At the front of our robot's luggage bay, a hoop of 25 mm aluminium tube behind the plastic wall stops the bags when the robot brakes. Design the base that the hoop is welded to.

Take the hoop's middle at deck level as datum. Its two legs come down upright at 110 mm to the left and the right. The base lies on a 3 mm aluminium deck, over the middle of a 25 mm square steel tube that runs across the robot. Two M8 bolts go down through all of it, 148 mm to each side of the middle and in line with the legs. The bay's wall stands 27 mm behind that line.

Bags of 30 kg, braked at 2.8 m/s², push forward with 84 N on the hoop's top, 94 mm above the deck. 20 a year.

One flat bar under both legs keeps them at their distance during welding and lets the hoop go on as a unit. It is 330 x 38 x 6 mm, laser cut from 5052-H32, which welds well to the tube and needs no coating indoors.

The push makes 84 N x 94 mm = 7.9 N m about the bolt line. The bar passes it on through the thin deck to the steel tube, whose flat top ends 8.5 mm ahead of the bolts, where its 4 mm corner begins. This adds about 465 N to each, which is little for an M8. Between a leg and its bolt the bar is twisted by 4 N m; in a section of 38 x 6 mm that is about 10 MPa, low even for metal softened by the weld.

At 38 mm it also leaves 6.5 mm beside the tube for the weld, and 8 mm to the bay's wall. The bolt holes are 9 mm and the corners have a 6 mm radius.

The model, in OpenSCAD:

```openscad
// Guard foot.

$fn = 96;

FOOT_T = 6;
GUARD_FOOT = [38, 330];
CORNER_R = 6;
BOLT_HOLE = 9;
BOLT_Y = 148;
eps = 0.01;

module rounded_rectangle(size, r) {
    offset(r)
        square([size[0] - 2 * r, size[1] - 2 * r], center = true);
}

module guard_foot() {
    difference() {
        linear_extrude(FOOT_T)
            rounded_rectangle(GUARD_FOOT, CORNER_R);
        for (y = [-BOLT_Y, BOLT_Y])
            translate([0, y, -eps])
                cylinder(d = BOLT_HOLE, h = FOOT_T + 2 * eps);
    }
}

guard_foot();
```
